Our robot's hand needs a coupling to the arm's tool face. It stays on the arm when the hand is removed.

Heights are from the tool face, which follows ISO 9409-1-50-4-M6: four M6 threads on a 50 mm circle at 45°, a Ø31.5 recess 6.2 mm deep, and a 6 mm pin at 90° on the bolt circle. The hand's body seats at 32 mm. It has a Ø52 pilot 2 mm long, four M4 screws on a 62 mm circle at 60°, 120°, 240° and 300°, and a 3 mm dowel at 90°.

The hand's motor and a Ø50 circuit board, with an Ø11 notch round each M6 screw, hang down inside you to 5.9 mm, screw heads included, and spring pins go on through the middle to contacts in the tool face. The hand needs an earth point, M4.

The wrist can load you with 36 N m. Every gram here comes off what the robot can lift. 1,000 a year.

Motor and board need a deep room, and the two bolt circles lie at different radii, so the coupling is a cup: Ø80, 32 mm high, with a 5 mm floor and a Ø52 room. It is turned from 6061 bar and anodised black. The oxide insulates, so anodised all over it would give the hand no sure earth. The drawing therefore calls for masking of the earth screw's thread and Ø8 spot face, and of the top face. I ask the hand's designer to mask the face that seats there too, from its Ø52 pilot out to its Ø74 rim. A bright ring 2 mm wide stays in sight round the hand.

A 4 mm spigot centres it in the tool face's recess, and a Ø24 hole through it lets the spring pins pass. The M6 screws go down Ø11 bores to the floor. On a 50 mm circle, 36 N m pulls on one of them with about 720 N, little for an M6.

A solid wall between Ø52 and Ø80 would be dead weight. I mill curved pockets into it from the top and leave 4.5 mm outside. Metal stays where the M4 threads, the dowel and the earth screw need it. The hand's body covers the pockets, so they don't collect dirt.

CAD program (FreeCAD, mm):

```python
"""Gripper adapter. A bare coupling, which the hand and its board come off as one. Its rear face is ISO 9409-1-50-4-M6."""

import math
import FreeCAD as App
import Part
from FreeCAD import Vector

FIT = 0.015
PRESS, SLIP = 0.02, 0.03  # off the diameter of a hole that a pin is pressed into, and on that of a reamed one that it slips into
LEAD_IN = 0.5
DOWEL_D = 3
DOWEL_HOLE = 5
ISO_RECESS_R = 15.75
ISO_BOLT_R = 25
ISO_PIN = 6
ISO_ANGLES = range(45, 360, 90)
ADAPTER_R, ADAPTER_H, STUD_Z = 40, 32, 24
ADAPTER_FLOOR, ADAPTER_HOLE_R, ADAPTER_ROOM_R = 5, 12, 26
LIGHT_POCKET_R, LIGHT_POCKET_W, LIGHT_ARCS = 27.5, 16, ((-36, 36), (144, 156), (204, 216), (264, 276))  # lighten the adapter
BODY_BOLT_R = 31
BODY_ANGLES = (60, 120, 240, 300)
UP, DOWN = Vector(0, 0, 1), Vector(0, 0, -1)


def polar(r, angle, z=0):
    """The point at an angle on a circle."""
    a = math.radians(angle)
    return Vector(r * math.cos(a), r * math.sin(a), z)


def around(r, angles, z=0):
    """Points on a circle."""
    return [polar(r, a, z) for a in angles]


def chamfered(corners):
    """An outline from corners (r, z), or (r, z, chamfer)."""
    points = []
    for k, corner in enumerate(corners):
        if len(corner) == 2:
            points.append(corner)
            continue
        r, z, size = corner
        for other in (corners[k - 1], corners[(k + 1) % len(corners)]):
            share = size / math.dist((r, z), other[:2])
            points.append((r + (other[0] - r) * share, z + (other[1] - z) * share))
    return points


def half_section(corners):
    """The face that a round piece is revolved from."""
    points = [Vector(r, 0, z) for r, z in chamfered(corners)]
    return Part.Face(Part.makePolygon(points + points[:1]))


def arc_slot(r, width, start, end, z):
    """The face of a slot with round ends, along an arc."""
    inner, outer = r - width / 2, r + width / 2
    middle = (start + end) / 2
    start_cap = polar(r, start, z) + polar(width / 2, start - 90)
    end_cap = polar(r, end, z) + polar(width / 2, end + 90)
    arcs = [
        Part.Arc(polar(outer, start, z), polar(outer, middle, z), polar(outer, end, z)),
        Part.Arc(polar(outer, end, z), end_cap, polar(inner, end, z)),
        Part.Arc(polar(inner, end, z), polar(inner, middle, z), polar(inner, start, z)),
        Part.Arc(polar(inner, start, z), start_cap, polar(outer, start, z)),
    ]
    return Part.Face(Part.Wire([arc.toShape() for arc in arcs]))


def bore(piece, points, d, depth, direction=DOWN):
    """The piece with holes that go from each point in the direction."""
    return piece.cut([Part.makeCylinder(d / 2, depth, point, direction) for point in points])


ADAPTER_PROFILE = [(ADAPTER_HOLE_R, -4, LEAD_IN), (ISO_RECESS_R - FIT, -4, LEAD_IN), (ISO_RECESS_R - FIT, 0), (ADAPTER_R, 0, LEAD_IN), (ADAPTER_R, ADAPTER_H, 1),
                   (ADAPTER_ROOM_R, ADAPTER_H, LEAD_IN), (ADAPTER_ROOM_R, ADAPTER_FLOOR), (ADAPTER_HOLE_R, ADAPTER_FLOOR, LEAD_IN)]
STUD = Vector(-(ADAPTER_R - 0.4), 0, STUD_Z)  # earth screw; its thread and spot face, and the top face, are masked when anodised
BODY_DOWEL = Vector(0, BODY_BOLT_R, ADAPTER_H)  # clocks the body to the adapter

adapter = half_section(ADAPTER_PROFILE).revolve(Vector(0, 0, 0), UP, 360)
for start, end in LIGHT_ARCS:
    slot = arc_slot(LIGHT_POCKET_R, LIGHT_POCKET_W, start, end, ADAPTER_FLOOR)
    adapter = adapter.cut(slot.extrude(Vector(0, 0, ADAPTER_H)))
adapter = bore(adapter, around(ISO_BOLT_R, ISO_ANGLES, ADAPTER_H), 11, ADAPTER_H - ADAPTER_FLOOR)
adapter = bore(adapter, around(ISO_BOLT_R, ISO_ANGLES, ADAPTER_FLOOR), 6.6, ADAPTER_FLOOR)
adapter = bore(adapter, [Vector(0, ISO_BOLT_R, 0)], ISO_PIN + SLIP, ADAPTER_FLOOR + 0.5, UP)
adapter = bore(adapter, [BODY_DOWEL], DOWEL_D - PRESS, DOWEL_HOLE)
adapter = bore(adapter, around(BODY_BOLT_R, BODY_ANGLES, ADAPTER_H), 4, 9)
adapter = bore(adapter, [STUD], 8, 1, Vector(-1, 0, 0))
adapter = bore(adapter, [STUD], 4, 8, Vector(1, 0, 0))

result = adapter.removeSplitter()
Part.show(result)
```
